- Datum: middle of the wrist pivot; x forward, y left, z up; millimetres.
- Hangs a palletizing robot's tool drive from the upper arm and keeps it upright.
- Arm nose: 124 wide, between y = ±62. The arm leaves rearward and swings from 20° below to 120° above level.
- Pivot journals: 58 diameter, one from each side; 86 flanges seat at y = ±104, six M6 on a 74 circle. Caps plug an 88 bore at y = ±122.
- Levelling link: 32 pin with 42 head at x = 229.8, z = 192.8; lug face at y = −142. Force 6.5 kN.
- Reducer: axis x = 220, seat z = −197.5, pilot 134, flange 160, sixteen M5 on 148; reaches up to z = −164.5 and runs in oil.
- Motor: seat z = −127.5 on the same axis, pilot 80, flange 118 square, four M8 on 130.
- Cable clamp: x = 114, z = −147, facing rear, two M6 44 apart.
- Load: 110 kg at z = −251.5, doubled in motion.
- 300 a year.

Motor and reducer share one vertical axis, so a 40 mm deck between them can carry the motor above and the gear case below. Two cheeks rise from it to the pivot and leave the middle open for the swinging arm. Cheeks, deck and oil-tight case in one piece call for a sand casting with a core for the case; ductile iron takes the reversing load.

The cheeks are 26 mm thick, from y = 94 to 120. Bosses bring the pivot in to y = 66, 4 mm from the nose, and a 20 mm high rib inside each cheek leads from boss to deck. Only the right cheek climbs to the link's lug, because the left one has no such force to carry.

Both journal bores are cut from the right side, with recesses for flanges and caps. Pilot bores centre the motor and reducer, and an oil plug sits in the front of the deck. The motor's seat has an O-ring groove to keep the oil in.

CAD program (build123d, mm):

```python
"""Wrist housing."""

import math
from types import SimpleNamespace as Sizes
from build123d import *

FLANGE_OUT = 220
LEVER, REAR_LEVER_ANGLE, FRONT_LEVER_ANGLE = 300, 155, 40
UP, DOWN, FRONT, REAR, LEFT, RIGHT = (Vector(v) for v in ((0, 0, 1), (0, 0, -1), (1, 0, 0), (-1, 0, 0), (0, 1, 0), (0, -1, 0)))
REAR_LEVER, FRONT_LEVER = ((FRONT * LEVER).rotate(Axis.Y, -angle) for angle in (REAR_LEVER_ANGLE, FRONT_LEVER_ANGLE))
DRAFT, STOCK = 1.1, 3
SLOPE = math.tan(math.radians(DRAFT))
LEAD_IN = 0.6
PITCH = {3: 0.5, 4: 0.7, 5: 0.8, 6: 1, 8: 1.25, 10: 1.5, 12: 1.75, 16: 2}
CORD_GROOVE = 4
CORD_DEPTH = 2.3
LINK = Sizes(eye=45, width=44, thick=26, gap=2, spacer=8, lug=30, pin=32, head=42)
WRIST_CHEEK = [(122, -140, 24), (236, -142, 22), (328, -50, -80), (FRONT_LEVER.X, FRONT_LEVER.Z, 38), (112, 70, -45), (0, 0, 49)]
WRIST_RIMS = ([(66, 18, 10), (112, 70, 71), (187, 116, 10), (112, 70, -51)], [(118, -146, 9), (190, -147, 9)])
WRIST_LOW_CHEEK = [(122, -140, 24), (220, -142, 22), (0, 0, 49)]
WRIST_RIB = [(124, -139, 12), (214, -141, 12), (0, 0, 36)]  # inside each cheek, from the pivot boss to the deck
WRIST_DECK = [(112, -104, 8), (250, -104, 40), (308, -36, 60), (308, 36, 60), (250, 104, 40), (112, 104, 8)]
HAND = Sizes(inner=66, rib=74, wall=(94, 120), boss=(53, 122), lug=142, deck=(-127.5, -167.5), neck=80, seat=-197.5, recess=(88, 104), journal=58, abutment=47, circle=74)
SMALL = Sizes(name="Wrist motor", side=114, flange=118, flange_t=12, circle=130, screw=8, flute=9, pilot=80, pilot_h=7, spigot=3, length=100, end=186, lid=4,
              stator=90, shrink=0.15, bore=54, stack=(36, 84), winding=9, front="6005", rear="6004", front_z=7, seal=(22, 35, 7), cap=(69, 61, 4), shield=116,
              stub=19, stub_length=35, key=(6, 6, 20), collar=32, rotor_seat=28, brake_seat=17, brake_key=(5, 5, 12), brake=(68, 28), brake_circle=59, brake_screw=4,
              resolver=(28, 16), resolver_seat=10, resolver_screw=5, ties=(49, 28), tie=4, lid_screw=4, gland=171, plugs=13, terminal=(25, 25, 42), lead_hole=(39, 9),
              cable=6.9, leads=(110, 110, 22, 11, 75), earth=(38, 3), lengths=Sizes(flange=25, tie=90, brake=40, lid=10))
TURN = Sizes(name="Wrist reducer", output=120, body=134, flange=160, flange_z=(6, 32), case=(6, 60), length=65, hole=20, discs=(26, 46), bearing=8,
             seal=(120, 134, 7), drain=(123.75, 18), cranks=(30, 14), spur=(57, 64, 39), posts=(45, 8), case_circle=148, case_screw=5, case_screws=16, circle=100, screw=10,
             angles=[post + side for post in (60, 180, 300) for side in (-15, 15)], ratio=51)
CLAMP = Sizes(height=40, top=60, length=30, screws=44, width=60, main=33, arm=18, branch=18, twin=(15, 15), apart=11, wrist=17, trumpet=36)


def on(point, normal=UP, x_dir=None):
    """A place whose z points along normal, out of the face that it lies on."""
    normal = Vector(normal)
    return Plane(Vector(point), x_dir or (LEFT if abs(normal.X) > 0.9 else FRONT), normal).location


def level(z):
    return Pos(0, 0, z)


def under(z):
    """A place on the z axis that looks down."""
    return on((0, 0, z), DOWN)


def circle_of(place, diameter, angles):
    """Places on a bolt circle: at these angles, or so many evenly spaced."""
    angles = [360 * k / angles for k in range(angles)] if isinstance(angles, int) else angles
    return [place * Rot(0, 0, angle) * Pos(diameter / 2, 0, 0) for angle in angles]


def grid_of(place, x, y):
    """Places at +-x, +-y."""
    return [place * Pos(u, v, 0) for u in sorted({-x, x}) for v in sorted({-y, y})]


def moved(places, by):
    return [place * by for place in places]


def listed(places):
    return [places] if isinstance(places, Location) else list(places)


def wrapped(circles, inset=0.0):
    """The outline that runs anticlockwise round circles (x, y, radius), like a belt; a negative radius is a hollow."""
    rounds = [(Vector(x, y), r - inset if r else 0) for x, y, r in circles]
    lines = []
    for (a, ra), (b, rb) in zip(rounds, rounds[1:] + rounds[:1]):
        out = (b - a).normalized().rotate(Axis.Z, -math.degrees(math.acos((ra - rb) / (b - a).length)))
        lines.append((a + out * ra, b + out * rb))
    edges = []
    for (start, end), (onward, _) in zip(lines, lines[1:] + lines[:1]):
        edges.append(Edge.make_line(start, end))
        if (onward - end).length > 1e-6:
            edges.append(Edge.make_tangent_arc(end, end - start, onward))
    return Wire(edges)


def cornered(corners):
    """The circles that round the corners (x, y, radius) of an anticlockwise polygon."""
    circles = []
    for k, (x, y, *radius) in enumerate(corners):
        here, r = Vector(x, y), sum(radius)
        back, ahead = ((Vector(*corners[(k + step) % len(corners)][:2]) - here).normalized() for step in (-1, 1))
        centre = here + (back + ahead) * (r / back.cross(ahead).length) if r else here
        circles.append((centre.X, centre.Y, math.copysign(r, ahead.cross(back).Z)))
    return circles


def outline(corners):
    return Face(wrapped(cornered(corners)))


def oblong(x0, x1, y0, y1, r):
    return [(x0, y0, r), (x1, y0, r), (x1, y1, r), (x0, y1, r)]


def rim(solid, z):
    return [edge for edge in solid.edges() if abs(edge.position_at(0.3).Z - z) < 1e-4 and abs(edge.position_at(0.8).Z - z) < 1e-4]


def slab(circles, z0, z1, edge=(0, 0), parting=0, at=Plane.XY):
    """An outline drawn from z0 to z1 with draft away from the parting; edge: the radius at each end."""
    parting = min(max(parting, z0), z1)
    solid = Solid.make_loft([level(z) * wrapped(circles, abs(z - parting) * SLOPE) for z in sorted({z0, parting, z1})], ruled=True)
    for z, radius in zip((z0, z1), edge):
        if radius:
            solid = solid.fillet(radius, rim(solid, z))
    return at * solid


def spun(corners, at=Plane.XY):
    """A body of revolution from the corners (radius, z, rounding) of its half section."""
    return at * Solid.revolve(Plane.XZ * outline(corners), 360, Axis.Z)


def boss(radius, z0, z1, edge=(0, 0), at=Plane.XY):
    """A round boss with draft away from z = 0."""
    parting = min(max(0, z0), z1)
    waist = [(radius, 0)] if z0 < 0 < z1 else []
    return spun([(0, z0), (radius - (parting - z0) * SLOPE, z0, edge[0]), *waist, (radius - (z1 - parting) * SLOPE, z1, edge[1]), (0, z1)], at)


def rod(d, z0, z1, at=Plane.XY):
    return at * Solid.make_cylinder(d / 2, z1 - z0, Plane.XY.offset(z0))


def prism(corners, z0, z1, at=Plane.XY):
    return at * Solid.extrude(level(z0) * outline(corners), UP * (z1 - z0))


def side_view(point=(0, 0, 0)):
    """The plane of the arm as seen from its right: x forward, y up, z to the right."""
    return on(point, RIGHT)


def blend(part, radius):
    """Fillets the seam that the last feature made."""
    fillet(part.edges(Select.NEW), radius)


FEATURES = []


def note(kind, name, places=(), **sizes):
    FEATURES.append(Sizes(kind=kind, name=name, places=listed(places), **sizes))


def cut(tool, places):
    with Locations(*listed(places)):
        add(tool, mode=Mode.SUBTRACT)


def cast(form, cores=()):
    add(form)
    for core in cores:
        add(core, mode=Mode.SUBTRACT)
    note("cast", "casting", form=form, cores=cores)


def faced(name, places, d, stock=STOCK + 1, hole=0):
    """Takes the stock off a round face."""
    cut(rod(d, 0, stock), places)
    note("faced", name, places, d=d, stock=stock, hole=hole)


def pocket(name, places, length, width, depth, radius):
    cut(Solid.extrude(Face(wrapped([(-(length - width) / 2, 0, radius), ((length - width) / 2, 0, radius)])), DOWN * depth) if width == 2 * radius
        else prism(oblong(-length / 2, length / 2, -width / 2, width / 2, radius), -depth, 0), places)
    note("pocket", name, places, length=length, width=width, depth=depth, radius=radius)


def bored(name, places, d, depth, hole=0, fit=False, lead=None):
    """A flat-bottomed bore, opened from a hole that is there; a fit is H7 and has a lead-in."""
    lead = LEAD_IN * fit if lead is None else lead
    mouth = [(d / 2, -lead), (d / 2 + lead, 0)] if lead else [(d / 2, 0)]
    cut(spun([(0, -depth), (d / 2, -depth), *mouth, (0, 0)]), places)
    note("bored", name, places, d=d, depth=depth, hole=hole, fit=fit, lead=lead)


def drill_shape(d, depth):
    return [(0, -depth - d / 2 * math.tan(math.radians(20))), (d / 2, -depth)]


def drilled(name, places, d, depth, reamed=False, sink=0):
    mouth = [(d / 2, (d - sink) / 2), (sink / 2, 0)] if sink else [(d / 2, 0)]
    cut(spun([*drill_shape(d, depth), *mouth, (0, 0)]), places)
    note("drilled", name, places, d=d, depth=depth, reamed=reamed, sink=sink)


def tapped(name, places, d, depth, pitch=None, through=False):
    """A thread, drawn at its major diameter; a blind one is drilled three pitches deeper."""
    pitch = pitch or PITCH[d]
    core = round((d - pitch + 0.01) * 10) / 10
    floor = [(0, -depth)] if through else [*drill_shape(core, depth + 3 * pitch), (core / 2, -depth)]
    cut(spun([*floor, (d / 2, -depth), (d / 2, 0), (0, 0)]), places)
    note("tapped", name, places, d=d, depth=depth, pitch=pitch, core=core, through=through)


def zero_mark(places):
    """One of the two dots that line up when the wrist is at zero"""
    drilled("zero mark", moved(listed(places), level(1)), 3, 3)


def clamp_screws(place, block=CLAMP):
    return grid_of(place, 0, block.screws / 2)


def motor_screws(place, motor):
    return circle_of(place, motor.circle, (45, 135, 225, 315))


def motor_seat(place, motor, hole):
    """Pilot bore, O-ring seat and four threads for a motor's flange."""
    bored("motor O-ring seat", place, motor.pilot + 2 * CORD_GROOVE, CORD_DEPTH, hole=hole)
    bored("motor pilot", place * level(-CORD_DEPTH), motor.pilot, motor.pilot_h, hole=hole, fit=True)
    tapped("motor screws", motor_screws(place, motor), motor.screw, 2 * motor.screw)


def link_lug(place, back):
    """The bore for a link pin under the lug's face at place, and the seat for its head in the lug's back."""
    bored("link pin head seat", place * under(-back), LINK.head + 2, back - LINK.lug)
    bored("link pin bore", place, LINK.pin, LINK.lug + 0.5, fit=True)


WRIST_MOTOR = Pos(FLANGE_OUT, 0, HAND.deck[0]) * Rot(0, 0, -90)
WRIST_LUG = side_view(FRONT_LEVER + RIGHT * HAND.lug)
WRIST_CLAMP = on((114, 0, -147), REAR, DOWN)
WRIST_PLUGS = [on((FLANGE_OUT + 86, 0, -148), FRONT)]


def wrist_form():
    axis = Pos(FLANGE_OUT, 0, 0)
    rib = slab(WRIST_RIB, HAND.rib, HAND.wall[0] + 1, (6, 0), HAND.wall[1], side_view())
    with BuildPart() as part:
        add(slab(WRIST_CHEEK, *HAND.wall, (4, 6), at=side_view()))
        add(slab(WRIST_LOW_CHEEK, -HAND.wall[1], -HAND.wall[0], (6, 4), at=side_view()))
        add([rib, rib.mirror(Plane.XZ)])
        blend(part, 8)
        for way in (LEFT, RIGHT):
            add(boss(HAND.boss[0] + 1, HAND.inner, HAND.boss[1] + STOCK, (3, 0), on((0, 0, 0), way, REAR)))
            blend(part, 3)
        add(boss(LINK.eye - 2, HAND.wall[0] - 3, HAND.lug + STOCK, (4, 0), side_view(FRONT_LEVER) * Rot(0, 0, 90)))
        blend(part, 6)
        add(slab(cornered(WRIST_DECK), HAND.deck[1], HAND.deck[0] + STOCK, (6, 5), HAND.deck[1]))
        blend(part, 6)
        add(boss(HAND.neck + 1, HAND.seat - STOCK, HAND.deck[1] + 5, at=axis))
        blend(part, 4)
        for side in (1, -1):
            add(boss(17, -212, HAND.deck[0] - 4, (6, 6), axis * Pos(4, side * 106, 0)))  # side bosses
        add([slab(band, HAND.wall[1] - 2, HAND.wall[1] + 4, (0, 3), at=side_view()) for band in WRIST_RIMS])
    return part.part


def wrist_cores():
    case = [(0, -230), (TURN.body / 2 - STOCK, -230), (TURN.body / 2 - STOCK, -160, 4), (36, -156), (36, -100), (0, -100)]
    return [spun(case, Pos(FLANGE_OUT, 0, 0)), rod(HAND.journal - 2 * STOCK, -150, 150, side_view())]


seat = Pos(FLANGE_OUT, 0, 0) * under(HAND.seat)
with BuildPart() as part:
    cast(wrist_form(), wrist_cores())
    for way in (LEFT, RIGHT):
        faced("pivot boss", on(way * HAND.boss[1], way), 112, hole=50)
        bored("journal recess", on(way * HAND.boss[1], way), HAND.recess[0], HAND.boss[1] - HAND.recess[1], hole=50, fit=True)
        tapped("journal screws", circle_of(on(way * HAND.recess[1], way), HAND.circle, 6), 6, 13)
    bored("journal bores", side_view(RIGHT * HAND.recess[1]), HAND.journal, 2 * HAND.recess[1] + 0.5, hole=50, fit=True)
    faced("link lug", WRIST_LUG, 90)
    link_lug(WRIST_LUG, HAND.lug - HAND.wall[0] + 4)
    faced("reducer seat", seat, 166, hole=TURN.body - 8)
    bored("reducer pilot", seat, TURN.body, 31, hole=TURN.body - 8, fit=True)
    tapped("reducer screws", circle_of(seat, TURN.case_circle, TURN.case_screws), TURN.case_screw, 11)
    pocket("motor seat", WRIST_MOTOR * level(STOCK + 1), 122, 122, STOCK + 1, 10)
    motor_seat(WRIST_MOTOR, SMALL, 70)
    faced("oil plug seat", WRIST_PLUGS, 20, stock=5)
    tapped("oil plug", WRIST_PLUGS, 12, 15, 1.5)
    drilled("oil way", WRIST_PLUGS, 8, 56)
    pocket("clamp seat", WRIST_CLAMP * level(4), 60, 70, 4, 10)
    tapped("clamp screws", clamp_screws(WRIST_CLAMP), 6, 13)
    zero_mark(on((FLANGE_OUT + HAND.neck + 1, 0, HAND.seat + 21), FRONT))

result = part.part
```
